A hydraulic cylinder helps a robot's shoulder carry its arm. We need the end fitting that joins its piston rod to a pin on the arm.

From the pin's centre: the pin is 40 mm in diameter and runs in a plain bush, 44 mm outside and 40 mm long, which is pressed into your part. There is 41 mm between the faces on either side. The rod is 40 mm in diameter and ends 58 mm from the centre, with an M20 stud standing out 20 mm. Except toward the rod, keep everything within 50 mm of the pin's centre, as a gear case lies close by.

The rod always pulls, with 51 kN at most, while the eye swings slowly on its pin. The bush has a grease hole that can face any way, and must be greased in service. 60 a year, indoors.

It is a tension link, always pulled the same way. At 60 a year I mill it from S235 plate, 40 mm thick to match the bush. That leaves 1 mm of side play in the gap.

The ring is 76 mm outside round a 44 mm bore. Its two sides carry 51,000 / (32 × 40) = 40 MPa. The 44 mm wide neck, less the M20 hole, carries 35 MPa. The stud is the most stressed piece at 51,000 / 245 = 208 MPa, which asks for grade 8.8 or better. The threaded hole is 28 mm deep, so the stud does not bottom, and 8 mm of metal remains before the bush.

Radii of 11 mm join neck and ring. The grease nipple's M6 hole enters 60° from the neck. The pin presses on the far side of the bush, so grease comes in where there is no load.

CAD program (CadQuery, mm):

```python
"""Rod eye."""

import math

import cadquery as cq

LEAD = 0.5
EYE_W = 40
BUSH_D = 44
STUD_IN = 20
ROD_EYE_D = 76
ROD_EYE_NECK = 58
NIPPLE_ANGLE, GREASE_WAY = 60, 4  # from the eye's neck, on the bush's unloaded side


def eye_blank(d, neck, width):
    ring = cq.Workplane("XY").circle(d / 2).extrude(EYE_W / 2, both=True)
    shank = cq.Workplane("XY").box(width, neck, EYE_W, centered=(True, False, True))
    return (
        ring.union(shank)
        .edges("|Z")
        .filter(lambda e: 1 < e.Center().y < neck - 1)
        .fillet(11)
    )


def grease_hole(d):
    angle = math.radians(NIPPLE_ANGLE)
    plane = cq.Plane(
        origin=(0, 0, 0),
        xDir=(0, 0, 1),
        normal=(-math.sin(angle), math.cos(angle), 0),
    )
    way = cq.Workplane(plane).circle(GREASE_WAY / 2).extrude(d / 2)
    nipple_seat = cq.Workplane(plane).workplane(offset=d / 2 - 10).circle(3).extrude(10)
    return way.union(nipple_seat)


eye = eye_blank(ROD_EYE_D, ROD_EYE_NECK, 44)

# A seat with a lead-in at its mouth.
eye = eye.faces(">Z").workplane(origin=(0, 0, 0)).hole(BUSH_D)
eye = (
    eye.faces(">Z")
    .edges("%CIRCLE")
    .filter(lambda e: abs(e.radius() - BUSH_D / 2) < 1e-3)
    .chamfer(LEAD)
)

eye = eye.cut(grease_hole(ROD_EYE_D))

stud_hole = (
    cq.Workplane("XZ", origin=(0, ROD_EYE_NECK, 0))
    .circle(20 / 2)
    .extrude(STUD_IN + 8)
)

result = eye.cut(stud_hole)
```
